At the back of a wafer grinder, a removable panel and a corner cover meet at a 3 mm seam on each side. Design the upright behind that seam. One design should serve left and right: 80 a year.

Datum: the upright's axis at the steel floor plate on which it stands. A 9.53 mm cap plate, 80 × 40, closes its top and carries the roof frame; the cap's underside is 1935.6 mm up.

Both skins have 30 mm lips that lie flat on the upright's rear face, 20 mm behind the axis, and reach 31.5 mm to either side of it.

- Panels: taken off from outside for service. M4 screws 21 mm to one side, at heights 96, 896, 1091 and 1891.
- Corner cover: M4 threads in its lip 21 mm to the other side, at 137, 997 and 1855. It is fixed from inside the machine.

Roof and skin put less than 1 kN on it, and no grinding force reaches it. Indoor air, 20 to 25 °C.

Two lips side by side take up 63 mm, so an 80 × 40 mm tube gives both a flat seat with 8.5 mm over at each edge. It is S235 with a 3 mm wall, sawn to 1935.6 mm and drilled in a jig.

The load is small. Even with its top free, the tube would buckle only at about π² × 210 000 × 178 000 / (2 × 1936)² = 25 kN, against 1 kN.

The panels' screws go into M4 threads in the rear wall, where 3 mm gives four turns. The cover's screws come from inside: a 4.5 mm hole in the rear wall for the screw, and a 10 mm hole opposite that lets head and key through.

Every hole is repeated on both sides of the axis. That makes eight threads and six screw holes, of which each post uses half, but the same post then fits left and right without a second drilling jig.

The model, in FreeCAD:

```python
"""Rear post."""

import FreeCAD as App
import Part
from FreeCAD import Vector


def grid(us, vs):
    return [(u, v) for u in us for v in vs]


def pair(pitch):
    return -pitch / 2, pitch / 2


def four(w, h):
    return grid(pair(w), pair(h))


METRIC = {4: (0.7, 4.5, 7, 3, 8), 5: (0.8, 5.5, 8.5, 4, 10), 6: (1, 6.6, 10, 5, 11), 8: (1.25, 9, 13, 6, 15),
          10: (1.5, 11, 16, 8, 18), 12: (1.75, 13.5, 18, 10, 20), 16: (2, 17.5, 24, 14, 26)}
TOP = 2100
SHEET = 1.9
SEAM_X = 559
PANEL_Z = (250, 1110, 1968)
REAR_COVER_SCREW_X, REAR_PANEL_SCREWS = 580, four(1076, 800)
REAR_PANEL_Z = (609, 1604)
SOLE_TOP = 113
TUBE = 40
WIDE_TUBE = 80
TUBE_WALL = 3
POST_CAP = 9.53
RAIL_TOP = TOP - SHEET
POST_TOP = RAIL_TOP - TUBE - POST_CAP


def prism(length, w, h, r):
    box = Part.makeBox(w, h, length, Vector(-w / 2, -h / 2, 0))
    return box.makeFillet(r, [e for e in box.Edges if e.BoundBox.ZLength > length / 2])


def tube(length, w, h, wall):
    outside = prism(length, w, h, 1.5 * wall)
    return outside.cut(prism(length, w - 2 * wall, h - 2 * wall, wall / 2))


def bore(start, end, d, points):
    """Cylinders along Y, at points (x, z)."""
    return [Part.makeCylinder(d / 2, abs(end - start), Vector(x, start, z), Vector(0, end - start, 0))
            for x, z in points]


def wall_holes(size, points, m=4):
    """Screw holes in the +Y wall of a tube, and holes for head and key in the wall opposite."""
    reach = size / 2
    return bore(0, reach, METRIC[m][1], points) + bore(0, -reach, METRIC[m][2] + 3, points)


def make_rear_post():
    post = tube(POST_TOP - SOLE_TOP, WIDE_TUBE, TUBE, TUBE_WALL)
    holes = wall_holes(TUBE, grid(pair(2 * (REAR_COVER_SCREW_X - SEAM_X)), [z - SOLE_TOP for z in PANEL_Z]))
    holes += bore(0, TUBE / 2, 4, [(x - SEAM_X * x / abs(x), z + v - SOLE_TOP) for z in REAR_PANEL_Z for x, v in REAR_PANEL_SCREWS])  # tapped M4
    return post.cut(holes)


result = make_rear_post()
Part.show(result)
```
